The first reduction of a 24 V wheel drive takes the motor from 3,000 to 900 rpm. The motor's pinion has 18 teeth of module 1, 15 mm long, and its axis is 39 mm from this gear's. The gear sits on a 17 mm shaft, between a 20 mm shoulder and a spacer ring 16 mm further on, with a 5 x 5 x 14 key sunk 3 mm into the shaft. The pinion's teeth begin level with the shoulder and run toward the spacer. A brake on the motor puts up to 2.5 Nm on the pinion. The housing leaves a radius of 33.5 mm, with grease inside. Thirty a year.

The speeds ask for 18 x 3,000 / 900 = 60 teeth, and 39 mm between axes agrees at module 1. The tip diameter is 62 mm, which leaves 2.5 mm to the housing.

The brake's 2.5 Nm makes 278 N at the teeth. A face of 12 mm carries that at about 55 MPa in this gear, so wider teeth would only add weight. The key still needs the whole seat, so a 30 mm hub runs the full 16 mm between shoulder and ring. It projects 4 mm past the teeth on one side. At 8.3 Nm the key presses on the hub's keyway with about 54 MPa.

The blank is turned and broached, the teeth are hobbed, and the 16MnCr5 is case-hardened to wear with the pinion. The bore is ground afterwards, to remove the distortion of hardening. Chamfers of 0.5 mm lead it onto the shaft.

The part in build123d (millimetres):

```python
"""First gear."""

from math import acos, cos, degrees, pi, radians, sin, tan
from build123d import *

FIRST_MODULE = 1
FIRST_TEETH = 60
BACKLASH = 0.1
GEAR_W = 16
FIRST_FACE = 12
HUB_WALL = 6.5
PINION_SEAT = 17
GEAR_KEY = (5, 14)
KEY_DEPTH = {3: 1.8, 5: 3, 6: 3.5}
UP, DOWN = (Align.CENTER, Align.CENTER, Align.MIN), (Align.CENTER, Align.CENTER, Align.MAX)


def polar(radius, angle, centre=(0, 0)):
    return (centre[0] + radius * cos(radians(angle)), centre[1] + radius * sin(radians(angle)))


def involute(module, teeth):
    """A spur gear's outline, 20 degrees, with a tooth on +x."""
    pitch = module * teeth / 2
    base, tip, root = pitch * cos(radians(20)), pitch + module, pitch - 1.25 * module
    roll = lambda r: tan(acos(base / r)) - acos(base / r)
    half = lambda r: degrees(pi / 2 / teeth - BACKLASH / 2 / pitch + roll(pitch) - roll(max(r, base)))
    radii = [root, (root + tip) / 2, tip] if root > base else [base, pitch + module / 6, tip]
    edges = []
    for k in range(teeth):
        at = 360 * k / teeth
        rise, fall = ([polar(r, at + s * half(r)) for r in radii] for s in (-1, 1))
        foot, heel, next_foot = polar(root, at - half(root)), polar(root, at + half(root)), polar(root, at + 360 / teeth - half(root))
        edges += [Edge.make_three_point_arc(*rise), Edge.make_line(rise[-1], fall[-1]), Edge.make_three_point_arc(*fall[::-1]), Edge.make_line(heel, next_foot)]
        if root < base:
            edges += [Edge.make_line(foot, rise[0]), Edge.make_line(fall[0], heel)]
    return Face(Wire(edges))


def keyway_top(key, shaft_d):
    return shaft_d / 2 - KEY_DEPTH[key[0]] + key[0] + 0.3


def keyway(key, shaft_d):
    return Solid.make_box(keyway_top(key, shaft_d), key[0] + 0.03, 200, Plane(origin=(0, -(key[0] + 0.03) / 2, -100)))


module = FIRST_MODULE
teeth = FIRST_TEETH
face = FIRST_FACE
bore = PINION_SEAT
key = GEAR_KEY
hub = GEAR_W

with BuildPart() as gear:
    extrude(involute(module, teeth), amount=face, dir=(0, 0, 1))
    Cylinder(bore / 2 + HUB_WALL, hub, align=UP)
    Hole(bore / 2 + 0.01)
    with Locations((0, 0, hub), Location((0, 0, 0), (180, 0, 0))):
        Cone(bore / 2 + 0.01, bore / 2 + 0.5, 0.5, align=DOWN, mode=Mode.SUBTRACT)
    add(keyway(key, bore), mode=Mode.SUBTRACT)

result = gear.part
```
